- One hand opens and shuts an analyser's swing-up door by this part. The pull is 30 N at most, outwards and upwards, anywhere along the handle.
- Datum, in mm: the point on the door's face midway between the two fixing holes.
- Door: vertical and flat from 10.5 below the datum to 8.5 above it, and 399 wide. Above that it leans back.
- Fixing holes: 5 across, at x ±90, for M4 screws from behind; the door is 7 thick there.
- Fixed panel below: its top edge lies 11.5 below the datum, and its face stands 2 in front of the door's. Fingers come up from below, in front of it.
- Touched at every run and wiped with 70% ethanol. It belongs to a premium instrument.
- 100 are needed each year.

Fingers need something to hook from below, clear of the panel under the door. I mill the handle from aluminium 6061-T6 and powder-coat it: at 100 a year it needs no tool, and it feels solid.

It is a bar 267 mm long and 10 mm high, which stays within the flat band of the door. It bows from 8 mm deep at the ends to 18 mm in the middle. That puts the depth where the fingers need it.

A groove in the underside, 140 x 9 mm and 4 mm deep, takes the fingertips. It starts 3.5 mm from the door, so it lies 1.5 mm in front of the panel's face.

Above the groove 6 mm of metal remains. A 30 N pull between the screws gives 30 × 180 / 4 = 1350 N·mm, and on 18 x 6 mm that is 12.5 MPa.

The M4 threads are blind, 7 mm deep, so the front stays unbroken.

The two upright front corners have a 1.5 mm radius; the groove's rim and all other outer edges except those against the door have 1 mm. Left square, they would press into the fingers, and powder coat would lie thin on them and wear through. The lip in front of the groove is 3 mm thick at its thinnest, so 1 mm of flat remains between its two radii. At the back, the rim's radius begins 2.5 mm from the door, still 0.5 mm in front of the panel's face.

The part in CadQuery (millimetres):

```python
"""Handle."""

import cadquery as cq

HANDLE_X = 133.5
HANDLE_H = 10
HANDLE_END = 8
HANDLE_BOW = 18
HANDLE_SCREWS = (-90, 90)
PITCH = {3: 0.5, 4: 0.7, 5: 0.8, 6: 1, 8: 1.25}


def row(values, v=0):
    return [(u, v) for u in values]


def tapped(places, d, depth):
    """Blind threads, drilled three pitches deeper."""
    return places.cboreHole(round(d - PITCH[d], 1), d, depth, depth + 3 * PITCH[d])


handle = (
    cq.Workplane("XY")
    .moveTo(-HANDLE_X, -HANDLE_END)
    .lineTo(-HANDLE_X, 0)
    .lineTo(HANDLE_X, 0)
    .lineTo(HANDLE_X, -HANDLE_END)
    .threePointArc((0, -HANDLE_BOW), (-HANDLE_X, -HANDLE_END))
    .close()
    .extrude(HANDLE_H / 2, both=True)
    .edges("|Z")
    .edges("<Y")
    .fillet(1.5)
)

# finger groove
groove = cq.Workplane("XY", origin=(0, -8, -HANDLE_H / 2)).slot2D(140, 9).extrude(4)
handle = handle.cut(groove)

# the groove's rim and the outer edges, except those against the door
handle = handle.faces("<Z or >Z").edges("not >Y").fillet(1)

screws = handle.faces(">Y").workplane(origin=(0, 0, 0)).pushPoints(row(HANDLE_SCREWS))
handle = tapped(screws, 4, 7)

result = handle
```
